- Job: pass the push of a feed screw's ball nut into the two upright wings of a sliding carriage.
- Datum: the carriage's flat top, midway between the wings. The wings' inner faces are 84 mm apart.
- Each wing has two 4.5 mm holes, one above the other, 11.5 and 35.5 mm up.
- The screw's axis is 21.5 mm up and runs along the travel.
- The nut has a 24 mm body, 38 long, behind a 40 mm flange with flats 30 apart. Its four 4.5 mm holes lie on a 32 mm circle, 30° above and below the horizontal.
- Force: 75 N, forward and back.
- Headroom: 76 mm above the carriage, but 65.5 mm under the drip cover's two lips, which hang just inside the wings.
- Indoors, under a drip cover; 120 a year.

The nut needs a square face and a bore in line with the screw, and the wings need two parallel sides. A plain milled block of 6061-T6 gives all of them: 20 mm along the travel, 84 across and 44 high, anodised.

The bore is 24.1 mm, so the nut's body slips in and its flange settles on the rear face. Four M4 threads, 13 deep, take the flange's screws.

Two M4 threads in each side, 15 deep, lie at the wings' hole heights. They end 27 mm from the centre, well outside the nut's bore and screws. The 75 N acts nearer the lower pair, and puts 22 N on each of those two screws and 16 N on each upper one, so the threads and the bore set the block's size, not the load. The block stands on the carriage and needs no screws into it.

CAD program (CadQuery, mm):

```python
"""Nut block."""

from math import cos, radians, sin
import cadquery as cq

SHEET = 1.5
FOOT_H = 25
BED_T = 8
BED_Z = FOOT_H + SHEET
BED_TOP = BED_Z + BED_T
NUT_D = 24
NUT_PCD = 32
FEED_Z = 78
RAIL_SEAT = 1
BLOCK_TOP = 13
RAIL_Z = BED_TOP - RAIL_SEAT
CARRIAGE_Z = RAIL_Z + BLOCK_TOP
CARRIAGE_T = 10
CARRIAGE_Y = 42
NUT_BLOCK_T, NUT_BLOCK_H = 20, 44
WING_HIGH_SCREWS = [(0, 68), (0, 92)]
LEAD_IN = 0.5


def ring(pcd, angles=(45, 135, 225, 315)):
    return [(pcd / 2 * cos(radians(a)), pcd / 2 * sin(radians(a))) for a in angles]


NUT_HOLES = ring(NUT_PCD, (30, 150, 210, 330))

base = CARRIAGE_Z + CARRIAGE_T
back = cq.Workplane("YZ", origin=(NUT_BLOCK_T / 2, 0, FEED_Z - base))
right = cq.Workplane("XZ", origin=(0, -CARRIAGE_Y, 0))
left = cq.Workplane("XZ", origin=(0, CARRIAGE_Y, 0))
side_screws = [(x, z - base) for x, z in WING_HIGH_SCREWS]

# a tapped hole has its thread's diameter
nut_block = (
    cq.Workplane("XY")
    .box(NUT_BLOCK_T, 2 * CARRIAGE_Y, NUT_BLOCK_H, centered=(True, True, False))
    .copyWorkplane(back)
    .circle((NUT_D + 0.1) / 2)
    .cutBlind(-NUT_BLOCK_T)
    .faces(">X")
    .edges("%CIRCLE")
    .chamfer(LEAD_IN)
    .copyWorkplane(back)
    .pushPoints(NUT_HOLES)
    .circle(4 / 2)
    .cutBlind(-13)
    .copyWorkplane(right)
    .pushPoints(side_screws)
    .circle(4 / 2)
    .cutBlind(-15)
    .copyWorkplane(left)
    .pushPoints(side_screws)
    .circle(4 / 2)
    .cutBlind(15)
)

result = nut_block
```
